In a survey boat's waterjet, this part leads 17 l/s from the bottom to the impeller and carries the drive's fittings.

Datum: the jet's axis at the fore face of a fixed plate. This plate alone locates the part, by four M4 screws at 40 mm to each side, 23 mm up and down, and must seal.
- Inlet: 108 x 75 mm in a bed 51.5 mm below, centred 126 mm ahead. Six M4 screws come up at 68, 126 and 184 mm ahead, 45 mm to each side.
- Outlet: a ring, 80 mm outside and 74.6 inside, reaching 34 mm ahead.
- Bearing housing: face 146 mm ahead, spigot 32 x 10, flange 54, four M4 on a 42 mm circle. Shaft 12 mm, with a 14 mm seal sleeve on it that goes in through this part.
- Ring and housing must be coaxial: blade clearance is 0.3 mm.
- Two 40 x 20 mm servos. Outputs: 86 ahead, 50 to port, 50 up, upright; 106 ahead, 60 to starboard, 32 up, crosswise.
- Cooling water arrives 50 mm up, for a 6 mm hose.
- 120 a year.

A curved passage, a shaft tube, servo pillars and a hose barb in one piece would need a mould with several cores. At 120 a year I sinter it in PA12 instead.

The passage changes from a rounded rectangle at the inlet to a circle at the ring, and its roof climbs at about 35 degrees. Walls are 3.5 mm, but a little under 3 mm in a short strip of the roof, where the recess for the bearing housing cuts into it.

Sintering can't hold 0.3 mm at the blade tips, so two seats are milled: 80.05 mm for the ring and 32.05 mm for the housing, the second located on the first.

The sole stops 2 mm above the bed. Sealant fills that gap, so only the plate sets the position. The six screws from below are tightened once it has set, or they would pull the sole down. A 4 x 2.3 mm groove in the flange takes a face seal that runs outside the screws and the cooling port. The holes for M4 screws are 5 mm, for melted-in brass inserts. Thin epoxy, soaked in, closes the pores of the nylon.

The model, in build123d:

```python
"""Intake duct, in the boat's frame: x ahead, y to port, z up. The brief's datum, the jet's axis at the plate's fore face, lies at (156, 0, 64)."""

import math
from build123d import *

UP = (Align.CENTER, Align.CENTER, Align.MIN)
FLIP = Rot(180, 0, 0)
FORWARD = Rot(0, 90, 0)
AFT = Rot(0, -90, 0)
TO_STARBOARD = Rot(90, 0, 0)
CUT = Mode.SUBTRACT
WALL = 4.5
ELASTIC = 2  # thickness of the adhesive under the bed, and of the sealant under the duct's sole
BEDDED = WALL + ELASTIC
JET_Z = 64
POCKET_X = 150
BED_T, BED_END, BED_HALF = 6, 414, 78
PUMP_X, BED_Z = POCKET_X + BED_T, BEDDED + BED_T  # the fore face of the pump plate, the top of the bed
SOLE_Z = BED_Z + ELASTIC  # the pump plate alone places the duct, whose sole lies in sealant
GROOVE_W = 4
GROOVE_DEPTH = 2.3
FLANGE_SEAL = [(-44.7, 18, 20), (-28, 46.5, 8), (27, 46.5, 8), (59.5, 0, 8)]  # up and across from the axis, outside screws and cooling tap
FLANGE_T = 8
FLANGE_SCREWS = [(y, z) for y in (-40, 40) for z in (-23, 23)]
RING_X, RING_L, RING_OD, BORE = 147, 43, 80, 74.6  # wear ring
PRINT_FIT, RING_SEAT = 0.3, RING_OD + 0.05
COOLING_Z = 50
BARB_D, BARB_L, BARB_BORE = 7, 14, 4
DUCT_WALL, DUCT_FOOT = 3.5, 6
PASSAGE = [(190, JET_Z - BORE / 2, 190, JET_Z + BORE / 2, 2), (204, 25.5, 218, 95, 2.2), (216, 21.5, 251, 74, 2.6), (225, 15, 290, 42, 3.4), (230, 8, 336, 10, 4.4), (232, 1, 350, 1, 5)]
GRATE_X = 282
GRATE_L = 136
GRATE_W = 108
GRATE_SCREWS = [(x, y) for x in (-58, 0, 58) for y in (-45, 45)]
HOUSING_X = 302
HOUSING_D = 54
HOUSING_L = 24
SPIGOT_D = 32
SPIGOT_L = 10
HOUSING_SCREW_R = 21
LIP_SEAL = (14, 22, 7)
SPIGOT_SEAT = SPIGOT_D + 0.05
STEER_X = 74
BUCKET_X = 94
BUCKET_DROP = 40
CRANK_ANGLE = 55
ARM, TILLER_ARM, STEER_ARM = 44, 32, 18  # lever arms of the reverse and steering linkages, which set the servos' places
ROD_SPAN = 168
LINK_W = 8
STEER_ROD_Z, REVERSE_ROD_Y = JET_Z + 60, -70
SERVO = (40, 20, 38, 10, 11, 2.5, [(x, y) for x in (-14, 34) for y in (-5, 5)])  # the standard size, holes 48 x 10
HORN = 6
PILOT = {2.2: 1.7, 3.5: 2.7}


def arcs_and_lines(corners, z=0.0):
    """The edges of a closed outline through corners (x, y, radius)."""
    arcs = []
    for before, (x, y, r), after in zip(corners[-1:] + corners[:-1], corners, corners[1:] + corners[:1]):
        p = Vector(x, y, z)
        u, v = ((Vector(q[0], q[1], z) - p).normalized() for q in (before, after))
        half = math.radians(u.get_angle(v)) / 2
        arcs.append((p + u * (r / math.tan(half)), p + (u + v).normalized() * (r / math.sin(half) - r), p + v * (r / math.tan(half))))
    return [edge for a, b in zip(arcs, arcs[1:] + arcs[:1]) for edge in (Edge.make_three_point_arc(*a), Edge.make_line(a[2], b[0]))]


def rounded(corners, z=0.0):
    return Wire(arcs_and_lines(corners, z))


def oblong(x, y, length, width, r, z=0.0):
    return rounded([(x + i * length / 2, y + j * width / 2, r) for i, j in ((-1, -1), (1, -1), (1, 1), (-1, 1))], z)


def both_sides(port):
    """All corners of a symmetric outline, anticlockwise, from those of its port half, aft to fore."""
    return [(x, -y, r) for x, y, r in port] + [c for c in reversed(port[port[0][1] == 0:]) if c[1]]


def upright(outline, tall):
    return Solid.extrude(Face(outline), (0, 0, tall))


HERE = Location()


def barrel(d, z0, z1, *places, mode=Mode.ADD):
    """A cylinder along the z of each place."""
    with Locations(*[place * Pos(0, 0, z0) for place in places or [HERE]]):
        Cylinder(d / 2, z1 - z0, align=UP, mode=mode)


def drilled(d, depth, *places):
    barrel(d, -depth, 1, *places, mode=CUT)


def block(x0, x1, y0, y1, z0, z1, place=HERE, mode=Mode.ADD):
    with Locations(place * Pos((x0 + x1) / 2, (y0 + y1) / 2, (z0 + z1) / 2)):
        Box(abs(x1 - x0), abs(y1 - y0), abs(z1 - z0), mode=mode)


def slab(outline, z0, z1, place=HERE, mode=Mode.ADD):
    """Extrudes an outline that lies in XY."""
    add(place * Pos(0, 0, z0) * upright(outline, z1 - z0), mode=mode)


def spun(profile, place=HERE, mode=Mode.ADD):
    """Revolves points (radius, z) about the z of a place."""
    add(place * Solid.revolve(Face(Wire.make_polygon([(r, 0, z) for r, z in profile])), 360, Axis.Z), mode=mode)


def grooved(path, place):
    """Sinks the groove for a face seal along the z of a place."""
    add(place * Solid.extrude(Face(path.offset_2d(GROOVE_W / 2), [path.offset_2d(-GROOVE_W / 2)]), (0, 0, GROOVE_DEPTH)), mode=CUT)


def spots(points, z=0.0, place=HERE):
    return [place * Pos(x, y, z) for x, y in points]


def circle_of(radius, count, start=0):
    return [(radius * math.cos(a), radius * math.sin(a)) for k in range(count) for a in [math.radians(start + 360 * k / count)]]


def on_jet(x):
    return Pos(x, 0, JET_Z) * FORWARD


FLANGE_HOLES = [Pos(PUMP_X, y, JET_Z + z) * AFT for y, z in FLANGE_SCREWS]
HOUSING_HOLES = circle_of(HOUSING_SCREW_R, 4, 45)
GRATE = Pos(GRATE_X, 0, BEDDED) * FLIP
AXLE = Pos(BUCKET_X, 0, JET_Z - BUCKET_DROP)
CRANK_RISE = ARM * math.sin(math.radians(CRANK_ANGLE))
SERVOS = [Pos(STEER_X + ROD_SPAN, TILLER_ARM + STEER_ARM, STEER_ROD_Z - LINK_W / 2 - HORN),
          AXLE * Pos(ROD_SPAN, REVERSE_ROD_Y + LINK_W / 2 + HORN, 2 * CRANK_RISE) * TO_STARBOARD]
COOLING_BARB = Pos(PUMP_X + FLANGE_T + 4, 0, JET_Z + COOLING_Z) * FORWARD
DUCT_FEET = spots(GRATE_SCREWS, BEDDED - SOLE_Z, GRATE)
DUCT_FACE, DUCT_SOLE = on_jet(PUMP_X) * Rot(0, 0, 180), Pos(GRATE_X, 0, SOLE_Z)


def servo_window(sizes):
    length, width, _, end = sizes[:4]
    return oblong(length / 2 - end, 0, length + 2 * PRINT_FIT, width + 2 * PRINT_FIT, 2)


def servo_seat(sizes, place, screw, deep):
    """Cuts the window for a servo's case and the pilot holes for its screws."""
    _, _, tall, _, depth, _, holes = sizes
    slab(servo_window(sizes), -tall - 1, 0, place, CUT)
    drilled(PILOT[screw], deep, *spots(holes, -depth, place))


def sole_outline():
    return oblong(0, 0, GRATE_L + 3, GRATE_W + 5, 12.5)


def barb_profile(bore):
    return [(BARB_D / 2, 3), (BARB_D / 2, BARB_L - 6), (BARB_D / 2 + 0.6, BARB_L - 6), (BARB_D / 2 - 0.4, BARB_L), (bore / 2, BARB_L)]


def passage(grow):
    """The way from the intake to the wear ring as a solid, grown by a wall."""
    sections = []
    for x0, z0, x1, z1, power in PASSAGE:
        middle, up = Vector(x0 + x1, 0, z0 + z1) / 2, Vector(x1 - x0, 0, z1 - z0) / 2
        points = []
        for c, s in circle_of(1, 32):
            swell = (abs(c) ** power + abs(s) ** power) ** (-1 / power)
            points.append(middle + Vector(0, (BORE / 2 + grow) * s * swell, 0) - up * (c * swell * (1 + grow * (1 + 0.3 * (power - 2)) / up.length)))
        sections.append(Wire([Edge.make_spline(points, periodic=True, parameters=list(range(33)))]))
    return Solid.make_loft(sections)


def flange_seal():
    return rounded(both_sides(FLANGE_SEAL))


ring_end = RING_X + RING_L
steering, reverse = (place.position for place in SERVOS)
tabs = SERVO[4]
with BuildPart() as duct:
    add(passage(DUCT_WALL))
    slab(sole_outline(), 0, DUCT_FOOT, DUCT_SOLE)
    barrel(11, -12, -1, *DUCT_FEET)
    slab(flange_seal().offset_2d(4.5), 0, FLANGE_T + 4, DUCT_FACE)
    barrel(RING_OD + 2 * DUCT_WALL, PUMP_X, ring_end + DUCT_WALL, on_jet(0))
    block(0, BED_END, -BED_HALF, BED_HALF, -20, SOLE_Z, mode=CUT)
    spun([(0, 0), (BARB_D / 2, 0), *barb_profile(0)], COOLING_BARB)
    barrel(LIP_SEAL[0] + 10, 240, HOUSING_X, on_jet(0))
    barrel(HOUSING_D, HOUSING_X - 14, HOUSING_X, on_jet(0))
    block(275, HOUSING_X, -8, 8, JET_Z - 20, JET_Z)  # web under the shaft's tube
    for x in (-20, 30):  # servo pillars
        block(steering.X + x, steering.X + x + 10, steering.Y - 10, steering.Y + 10, steering.Z - tabs - 17, steering.Z - tabs)
        block(steering.X + x, steering.X + x + 10, steering.Y - 24, steering.Y - 3, SOLE_Z + 1, steering.Z - tabs - 8)
        block(reverse.X + x, reverse.X + x + 10, reverse.Y + tabs, reverse.Y + tabs + 24, SOLE_Z + 1, reverse.Z + 10)
    add(passage(0), mode=CUT)
    spun([(0, 0), (RING_SEAT / 2 + 0.6, 0), (RING_SEAT / 2, 0.6), (RING_SEAT / 2, ring_end - PUMP_X), (0, ring_end - PUMP_X)], on_jet(PUMP_X), CUT)
    barrel(HOUSING_D + 1, 0, HOUSING_L, on_jet(HOUSING_X), mode=CUT)
    barrel(LIP_SEAL[0] + 2, 200, HOUSING_X, on_jet(0), mode=CUT)
    spun([(0, 0), (SPIGOT_D / 2 + 0.8, 0), (SPIGOT_SEAT / 2, -1.5), (SPIGOT_SEAT / 2, -SPIGOT_L - 0.5), (0, -SPIGOT_L - 0.5)], on_jet(HOUSING_X), CUT)
    grooved(flange_seal(), DUCT_FACE)
    barrel(BARB_BORE, -FLANGE_T - 4, BARB_L, COOLING_BARB, mode=CUT)
    drilled(5, 9.5, *FLANGE_HOLES, *spots(HOUSING_HOLES, 0, on_jet(HOUSING_X)), *DUCT_FEET)
    for place in SERVOS:
        servo_seat(SERVO, place, 3.5, 13)

result = duct.part
```
